- Rear panel of a robot's base: carries all outside connections and comes off to free a motor.
- Datum: centreline and the base's table face; x right, seen from outside; mm.
- Casting: 116 wide, from z 8 to 192, corners R8, roof arched at R100; six M4 threads at x ±52.5, z 18, 92 and 163; foam gasket behind.
- Power socket at (0, 44): cut-out 65 × 35, four M4 screws at ±41.5, ±16 from its centre.
- Signal socket at (−16, 96): hole Ø20, four M3 at ±10, ±10.
- Air fitting at (28, 96): M12 barrel.
- Battery board, 68 × 48, goes in at (0, 147) on the back of a lid of 90 × 62, which has four M3 screws at ±41, ±24.
- Plugs are pulled by hand, up to 200 N. Bare metal look, indoors.
- 400 a year.

The plate has to hold twelve small threads and resist tugs on a heavy cable, and it is handled often. I take 4 mm stainless 304: it needs no paint, and the thickness gives M4 and M3 screws at least one diameter of thread, so no loose nuts lie behind the sockets. Only the air fitting brings its own nut.

Everything lies in one plane, so a laser cuts outline, windows and holes in one go. The threads are tapped afterwards and the edges tumbled.

The outline follows the casting's arched end, so the two finish flush. Six Ø4.5 holes near the edge press the plate down round the gasket.

The power socket sits lowest, which keeps its thick cable near the table. The battery window is at the top with its own lid, so cells can be changed while the plate and all plugs stay in place.

The model, in CadQuery:

```python
"""Connector plate, drawn lying flat: the brief's z is Y here, and the outer face looks up, at Z = 4."""

import math
import cadquery as cq


def corners(u, v, at=(0, 0)):
    return [(at[0] + a, at[1] + b) for a, b in ((u, v), (-u, v), (-u, -v), (u, -v))]


BOX_HALF = 58
BOX_FLOOR, BOX_EAVES, BOX_ROOF, BOX_ARCH, BOX_EDGE = 8, 171, 192, 100, 8
CLEAR = {3: 3.4, 4: 4.5, 5: 5.5, 6: 6.6, 8: 9, 10: 11}  # ISO 273
PANEL_T = 4
PANEL_SCREWS = [(y, z) for y in (-52.5, 52.5) for z in (18, 92, 163)]
MAIN_AT, MAIN_CUT = (0, 44), (65, 35)  # EN 175301-801 size 10B
MAIN_SCREWS = corners(41.5, 16, MAIN_AT)
USER_AT, USER_HOLE = (-16, 96), 20  # M23 flange socket
USER_SCREWS = corners(10, 10, USER_AT)
AIR_AT, AIR_THREAD = (28, 96), 12
BATTERY_AT = (0, 147)
BATTERY_CUT = (72, 52)
BATTERY_SCREWS = corners(41, 24, BATTERY_AT)


def wrap(circles):
    """Arcs and their common tangents, anticlockwise round the circles."""
    tangents = []
    for (ax, ay, ra), (bx, by, rb) in zip(circles, circles[1:] + circles[:1]):
        dx, dy = bx - ax, by - ay
        way = math.atan2(dy, dx) + math.asin((ra - rb) / math.hypot(dx, dy))
        out = (math.sin(way), -math.cos(way))
        tangents.append(((ax + out[0] * ra, ay + out[1] * ra), (bx + out[0] * rb, by + out[1] * rb)))
    outline = cq.Workplane("XY").moveTo(*tangents[0][0])
    for (_, end), following in zip(tangents, tangents[1:] + tangents[:1]):
        outline = outline.lineTo(*end).tangentArcPoint(following[0], relative=False)
    return outline.close()


def box_section():
    y = BOX_HALF - BOX_EDGE
    return wrap([(y, BOX_FLOOR + BOX_EDGE, BOX_EDGE), (y, BOX_EAVES, BOX_EDGE), (0, BOX_ROOF - BOX_ARCH, BOX_ARCH),
                 (-y, BOX_EAVES, BOX_EDGE), (-y, BOX_FLOOR + BOX_EDGE, BOX_EDGE)])


def cutout(size, at):
    return cq.Workplane("XY").center(*at).rect(*size).extrude(PANEL_T).edges("|Z").fillet(2)


result = (
    box_section()
    .extrude(PANEL_T)
    .cut(cutout(MAIN_CUT, MAIN_AT))
    .cut(cutout(BATTERY_CUT, BATTERY_AT))
    .faces(">Z")
    .workplane(origin=(0, 0, PANEL_T))
    .pushPoints(PANEL_SCREWS)
    .hole(CLEAR[4])
    .pushPoints([USER_AT])
    .hole(USER_HOLE)
    .pushPoints([AIR_AT])
    .hole(AIR_THREAD + 0.3)
    .pushPoints(MAIN_SCREWS)
    .hole(4)
    .pushPoints(USER_SCREWS + BATTERY_SCREWS)
    .hole(3)
)
```
